- Holds an encoder's read head under the code disc of a rotary table.
- Datum: the table's axis, and the downward face of the fixed housing above; depths run down from it.
- Housing: M4 thread 41 mm from the axis, with two 4 mm dowels 9 mm either side of it, standing 5 mm proud.
- Code disc: underside at 8.9 mm, track at 21.5 mm radius.
- Read head: 20 mm wide, 7 radially, 8 high, centred on the track and facing up. M2.5 threads in its underside, 14 mm apart. It must end 0.8 mm from the disc, adjustable in steps of 0.1 mm.
- In the way: motor windings out to 33 mm radius, down to 5.4 mm; round them a clamp ring, 0.4 to 3.4 mm deep, with a notch for the bracket 28 mm wide, open outward from 36.5 mm off the axis; a turning flag within 17 mm radius. The housing's face steps down 0.4 mm at 46.5 mm radius. Housing wall at 49 mm radius, floor at 29 mm depth.
- The setting must survive removal and refitting.
- 40 a year.

Setting the gap once and keeping it asks for a rigid piece that always returns to the same place. The bracket is milled from 6061 and sits on the housing's two dowels, held by one M4 screw through its full height.

A pillar 27 x 8 mm hangs down 22 mm. Its inner face is at 37 mm radius, 4 mm outside the windings and 0.5 mm clear of the clamp ring's notch. Its rounded corners stay just inside the housing's step at 46.5 mm radius; square ones would foul it. From its foot a shelf 4 mm thick reaches in under the disc and ends at 18 mm radius, 1 mm short of the turning flag.

Behind the head the shelf rises in a step 2.5 mm high at 25 mm radius. The head's back lies against it, which centres the head on the 21.5 mm track without measuring.

The gap is set with shim rings under the head. The nominal ring is 0.3 mm, so thinner or thicker ones correct both ways. The two head screws come up through the shelf from below.

The model, in FreeCAD:

```python
"""Disc head bracket. Dowelled to the housing that carries the bearing, so the head is gauged and set with the disc in view, and stays set.
z points up from the rotary table's underside; the housing's face, from which the brief's depths run down, is at z = 33.4."""

import FreeCAD as App
import Part
from FreeCAD import Vector

CLEAR = {2: 2.4, 2.5: 2.9, 3: 3.4, 4: 4.5, 5: 5.5, 6: 6.6}  # ISO 273
DOWEL_D = 4
DOWEL_L = 10
DOWEL_SLIP = 4.05
WINDOW_R = 3.25
SHIM_T = 0.3
READ_GAP = 0.8
SPINDLE_END = 27
STATOR_Z = 33
STATOR_PROUD = 0.4
DISC_T = 2.5
TRACK_R = 21.5
DISC_READER = (20, 7, 8)
DISC_READER_BOLTS = 14
PERCH_FOOT, PERCH_R, PERCH_SHELF, PERCH_EDGE, PERCH_PINS = (27, 8), 41, 4, 2.5, 18  # the disc head's bracket
UP = Vector(0, 0, 1)
DOWN = Vector(0, 0, -1)


def drilled(places, diameter, depth, way=DOWN):
    return [Part.makeCylinder(diameter / 2, depth, place, way) for place in places]


def reamed(places, diameter, depth):
    return drilled(places, diameter, depth) + drilled(places, DOWEL_D - 0.2, depth + 1)


def slab(xs, ys, zs):
    size = [span[1] - span[0] for span in (xs, ys, zs)]
    return Part.makeBox(*size, Vector(xs[0], ys[0], zs[0]))


def oblong(xs, ys, zs):
    """Rounded oblong, from its spans in x, y and z."""
    block = slab(xs, ys, zs)
    upright = [e for e in block.Edges if e.BoundBox.ZLength > (zs[1] - zs[0]) / 2]
    return block.makeFillet(WINDOW_R, upright)


def row(count, pitch):
    return [(k - (count - 1) / 2) * pitch for k in range(count)]


DISC_Z = SPINDLE_END - DISC_T
DISC_HEAD = Vector(0, -TRACK_R, DISC_Z - READ_GAP - DISC_READER[2])
DISC_SHIMS = [DISC_HEAD + Vector(x, 0, -SHIM_T) for x in row(2, DISC_READER_BOLTS)]
PERCH_Z, PERCH_TOP = DISC_HEAD.z - SHIM_T - PERCH_SHELF, STATOR_Z + STATOR_PROUD
PERCH_BOLT = [Vector(0, -PERCH_R, PERCH_Z)]
PERCH_DOWELS = [Vector(x, -PERCH_R, PERCH_TOP) for x in row(2, PERCH_PINS)]

across, (edge, tip) = row(2, PERCH_FOOT[0]), (y - TRACK_R for y in row(2, DISC_READER[1]))
back, front = (y - PERCH_R for y in row(2, PERCH_FOOT[1]))
shelf_top = PERCH_Z + PERCH_SHELF + PERCH_EDGE

shelf = oblong(across, (back, tip), (PERCH_Z, shelf_top))
foot = oblong(across, (back, front), (shelf_top, PERCH_TOP))
bracket = shelf.fuse(foot).removeSplitter()

# the step sets the head on the track's radius
bracket = bracket.cut(slab(across, (edge, tip), (PERCH_Z + PERCH_SHELF, PERCH_TOP)))

holes = drilled(DISC_SHIMS, CLEAR[2.5], PERCH_SHELF)
holes += drilled(PERCH_BOLT, CLEAR[4], PERCH_TOP - PERCH_Z, UP)
holes += reamed(PERCH_DOWELS, DOWEL_SLIP, DOWEL_L / 2 + 1)
for hole in holes:
    bracket = bracket.cut(hole)

result = bracket.removeSplitter()
Part.show(result)
```
